- Six of these hold the bumper of a driverless truck to the underside of its base plate: two in front, two at each side. The bumper must come off from below for repair.
- Datum: the axis of an M8 thread in the base plate; z = 0 is the plate's underside. The plate is 8 mm thick.
- The bumper's carrier is a steel strip on edge, 5 mm thick, from z = 0 down to z = -26. Its inner face lies 17 mm from the axis, along +x.
- Nothing may hang lower than the carrier, screw head included.
- Load: the truck pushing against an obstacle, 2.2 kN along x, perhaps all at one tab and at the carrier's lower edge.
- Splashes and grit from the floor.
- Yearly need: 2,400.

What bends the tab is the height of the push, not the push itself. At the carrier's lower edge it acts 22 mm below the middle of an 8 mm tab: 2.2 kN x 22 = 48 N m. Beside the screw's hole 31 mm of width is left, and that gives 48,000 / 331 = 145 MPa, well under S235's yield.

So the tab is a flat 40 x 30 piece of 8 mm S235, laser-cut, welded to the carrier along its 40 mm edge and painted with it. An M8 x 16 screw passes through the tab and fills the plate's 8 mm thread. Its head ends at z = -16, 10 mm above the carrier's lower edge.

The weld carries the same 48 N m, which pulls at its upper side, and there a square edge would lie flush under the plate and leave no room for a weld. A fillet underneath with a 4 mm throat would alone see 48,000 / 107 = 450 MPa. So the upper side of the tab's 40 mm edge has a milled bevel of 4 x 4 mm, which is filled and ground flush. With the fillet 6 mm below it, that weld takes 48,000 / 6 = 8 kN on 40 x 4 mm, or 50 MPa.

The hole is Ø9, which gives the six screws some play to meet their threads. It lies 17 mm from the welded edge and 13 mm from the free one. The free corners have a radius of 8 mm.

The part in build123d (millimetres):

```python
"""Bumper tab."""

from functools import cache
from build123d import *

CLEAR = {3: 3.4, 4: 4.5, 5: 5.5, 6: 6.6, 8: 9, 10: 11, 12: 13.5}  # ISO 273 clearance holes
BASE_LIP = 8
BUMPER_T = 5
TAB_L, TAB_W, TAB_T, TAB_BEVEL = 40, 30, 8, 4
TAB_IN = BUMPER_T + 17 - BASE_LIP


def outline(*points, mode=Mode.ADD):
    """Sketches an outline through (x, y) or (x, y, radius) corners."""
    with BuildSketch(mode=Mode.PRIVATE) as face:
        Polygon(*(p[:2] for p in points), align=None)
        for x, y, r in (p for p in points if len(p) == 3):
            fillet(face.vertices().sort_by_distance((x, y, 0))[0], r)
    add(face.sketch, mode=mode)


def holes(d, spots):
    with Locations(*spots):
        Circle(d / 2, mode=Mode.SUBTRACT)


@cache
def make_bumper_tab():
    """Built about its screw, with z = 0 at the tab's underside, 8 mm below the base plate's; its +x edge is welded to the carrier, below and in the bevel on top."""
    edge = TAB_IN + BASE_LIP - BUMPER_T
    with BuildPart() as part:
        with BuildSketch():
            outline((edge, -TAB_L / 2), (edge, TAB_L / 2), (edge - TAB_W, TAB_L / 2, 8), (edge - TAB_W, -TAB_L / 2, 8))
            holes(CLEAR[8], [(0, 0)])
        extrude(amount=TAB_T)
        chamfer(part.faces().sort_by(Axis.X)[-1].edges().group_by(Axis.Z)[-1], TAB_BEVEL)  # filled with weld and ground flush
    return part.part


result = make_bumper_tab()
```
